Two upright stiffeners keep the flat rear wall of a vacuum chamber from being pushed in. Sideways positions are from the wall's centre line.
- The wall is 2.5 mm stainless, 305 wide and 280 high, held at its edges by the chamber's roof, floor and sides.
- A heater 110 wide and 224 high lies in the middle and must come straight off to the rear.
- Beside the pair, a sensor boss begins 94 to the left and a terminal block 90 to the right.
- Each supports 106 mm of the wall's width against 0.1 MPa: 10.6 N/mm over a height of 275.
- Heater leads are held on their rear faces by clips that need a flat seat 10 across. Insulation begins 55 behind the wall.
- The wall reaches 135 °C.
- Two per oven, 4,000 a year.

These stiffeners have no neighbours to join at their ends, so each must hand its load to the chamber's roof and floor. I make them 280 long, the full height of the wall. A shorter one would leave bare 2.5 mm sheet to carry its end force across to the edge. The ends are sawn square, and the weld runs round them.

The section is 25 x 25 x 3 angle in 304, standing on the edge of one leg. The bending moment is 10.6 x 275² / 8 = 100 N m. With 50 mm of wall working along, the modulus is about 1.97 cm³ and the stress 51 MPa.

The standing legs are 120 apart, 5 clear of the heater on each side. The other legs turn outward, so the heater comes off freely. They end 85 from the centre line, short of boss and terminal block, and give the lead clips a flat seat 25 wide.

Stock angle needs no tooling, only a saw, and the same metal as the wall welds cleanly.

The part in build123d (millimetres):

```python
"""Back rib. Its weld runs round both ends."""

from build123d import *

ROOM_H = 275
WALL = 2.5
HALF_H = ROOM_H / 2 + WALL
RIB = 25
RIB_T = 3


def outline(*points):
    return Face(Wire.make_polygon([(u, v, 0) for u, v in points]))


def rib_section():
    """Angle with its heel at the origin; the toe toward +z is welded to the wall."""
    return Plane.YZ * outline((0, 0), (RIB, 0), (RIB, RIB_T), (RIB_T, RIB_T), (RIB_T, RIB), (0, RIB))


with BuildPart() as rib:
    extrude(rib_section(), HALF_H, both=True)

result = rib.part
```
